A 51.5 kg drone stands on two round tubes and needs something between them and the ground that grips and spares their finish.

- Fits a straight tube, 22 mm outside, whose axis must stand 18 mm above the ground. The straight length is 44 mm.
- Goes on from below, because both ends of the tube are already bent.
- Must not turn or creep along the tube; a worn one is changed in the field with hand tools.
- Carries 253 N when the drone lands on one side.
- Lies in mud, sun and fertiliser.
- 8,000 a year.

Since it can't be threaded over the tube's end, the part is a split sleeve: 22 mm bore, 3 mm wall, with a 1.5 mm slit along the top. Rubber spreads far enough to snap on from below. Two ears beside the slit take one M3 screw, which closes it on the tube.

EPDM stands sun and fertiliser. Under the tube the sleeve thickens to 7 mm and ends in a flat sole 42 mm long. Six cross grooves, 1 mm deep, give grip along the drone's direction of landing. The land between them is about 500 mm², so 253 N presses with only 0.5 MPa.

The ends slope in toward the ears, where less rubber is needed. It is compression moulded, with a loose plate in the mould for the tread.

The part in build123d (millimetres):

```python
"""Foot."""

import math
from collections import namedtuple
from build123d import *

Z = Vector(0, 0, 1)
CLEAR = {3: 3.4, 4: 4.5, 5: 5.5, 6: 6.6}  # ISO 273 clearance holes
Round = namedtuple("Round", "d u v", defaults=(0, 0))


def sin(degrees):
    return math.sin(math.radians(degrees))


def cos(degrees):
    return math.cos(math.radians(degrees))


def tan(degrees):
    return math.tan(math.radians(degrees))


def polar(radius, degrees):
    return radius * cos(degrees), radius * sin(degrees)


SKID_D = 22
SKID_Z = 18
FOOT_L = 42
FOOT_WALL = 3
FOOT_EAR_Z = 17
FOOT_EAR_T = 4
FOOT_SLIT = 1.5
TREAD_GROOVES, TREAD_PITCH, TREAD_D = 6, 6, 2.4


def span(u0, u1, v0, v1, r=0):
    (u0, u1), (v0, v1) = sorted((u0, u1)), sorted((v0, v1))
    return [(u0, v0, r), (u1, v0, r), (u1, v1, r), (u0, v1, r)]


def symmetric(half):
    return [*half, *[(-c[0], *c[1:]) for c in reversed(half) if c[0]]]


def wrap(*circles):
    """The outline of a band laid round circles (u, v, radius), anticlockwise."""
    normals = [math.degrees(math.atan2(b[1] - a[1], b[0] - a[0]) - math.acos((a[2] - b[2]) / math.dist(a[:2], b[:2])))
               for a, b in zip(circles, circles[1:] + circles[:1])]
    corners = []
    for k, (u, v, r) in enumerate(circles):
        turn = (normals[k] - normals[k - 1]) % 360
        count = math.ceil(turn / 130) if r else 1
        for i in range(count):
            du, dv = polar(r / cos(turn / count / 2), normals[k - 1] + turn * (i + 0.5) / count)
            corners.append((u + du, v + dv, r))
    return corners


def turns(corners):
    """Each corner's point, radius, way in, way out and angle, positive to the left."""
    points = [Vector(c[0], c[1]) for c in corners]
    for k, c in enumerate(corners):
        a, b = (points[k] - points[k - 1]).normalized(), (points[(k + 1) % len(points)] - points[k]).normalized()
        yield points[k], c[2] if len(c) > 2 else 0, a, b, math.degrees(math.atan2(a.cross(b).Z, a.dot(b)))


def inset(shape, by):
    if isinstance(shape, Round):
        return shape._replace(d=shape.d - 2 * by)
    hand, corners = math.copysign(1, sum(t[4] for t in turns(shape))), []
    for point, r, a, b, angle in turns(shape):
        moved = point + Z.cross(a + b).normalized() * (hand * by / cos(angle / 2))
        corners.append((moved.X, moved.Y, r and max(r - by * math.copysign(1, angle * hand), 0.2)))
    return corners


def arcs(corners):
    """Start, middle, end and signed radius of each corner's fillet."""
    for point, r, a, b, angle in turns(corners):
        run = r * tan(abs(angle) / 2)
        middle = point + (b - a).normalized() * (r / cos(angle / 2) - r) if r else point
        yield point - a * run, middle, point + b * run, math.copysign(r, angle)


def sketch(plane, shape):
    if isinstance(shape, Round):
        return Face(Wire.make_circle(shape.d / 2, Plane((shape.u, shape.v, 0)))).moved(plane.location)
    fillets, edges = list(arcs(shape)), []
    for (start, middle, end, r), following in zip(fillets, fillets[1:] + fillets[:1]):
        if r:
            edges.append(Edge.make_three_point_arc(start, middle, end))
        if (following[0] - end).length > 1e-5:
            edges.append(Edge.make_line(end, following[0]))
    return Face(Wire(edges)).moved(plane.location)


def at_x(x=0):
    """Sketch plane with u = y and v = z."""
    return Plane.YZ.offset(x)


def at_y(y=0):
    """Sketch plane with u = x and v = z; heights count toward -y."""
    return Plane.XZ.offset(-y)


def pad(plane, height, *shapes, draft=0, back=0, edge=0, mode=Mode.ADD):
    """Extrudes outlines by height, and the other way by back; with draft they narrow away from the plane, and edge rounds their far end."""
    levels = sorted({-back, height, 0} if draft else {-back, height})
    if draft:
        bodies = [Solid.make_loft([sketch(plane.offset(h), inset(s, abs(h) * tan(draft))).outer_wire() for h in levels], True) for s in shapes]
    else:
        bodies = [Solid.extrude(sketch(plane.offset(levels[0]), s), plane.z_dir * (levels[1] - levels[0])) for s in shapes]
    if edge:
        bodies = [body.fillet(edge, body.faces().sort_by(Axis(plane.origin, plane.z_dir * height))[-1].edges()) for body in bodies]
    add(bodies, mode=mode)


def pocket(plane, height, *shapes, draft=0, back=0, edge=0):
    pad(plane, height, *shapes, draft=draft, back=back, edge=edge, mode=Mode.SUBTRACT)


def trim(plane, shape, reach=600):
    """Keeps what lies within the outline, seen square to the plane."""
    pad(plane, reach, shape, back=reach, mode=Mode.INTERSECT)


r, ear = SKID_D / 2 + FOOT_WALL, FOOT_SLIT / 2 + FOOT_EAR_T
with BuildPart() as part:
    pad(at_x(), FOOT_L / 2, wrap((0, 0, r), (-9, 2 - SKID_Z, 2), (9, 2 - SKID_Z, 2)), span(-ear, ear, 0, FOOT_EAR_Z + 6), back=FOOT_L / 2)
    trim(at_y(), symmetric([(FOOT_L / 2, -SKID_Z), (FOOT_L / 2, -8, 4), (6, FOOT_EAR_Z + 5.5, 5)]))
    pocket(at_x(), FOOT_L, Round(SKID_D), span(-FOOT_SLIT / 2, FOOT_SLIT / 2, 0, 30), back=FOOT_L)
    with GridLocations(TREAD_PITCH, 0, TREAD_GROOVES, 1):
        pocket(at_y(), r, Round(TREAD_D, 0, -SKID_Z - 0.2), back=r)
    pocket(at_y(), ear, Round(CLEAR[3], 0, FOOT_EAR_Z), back=ear)

result = part.part
```
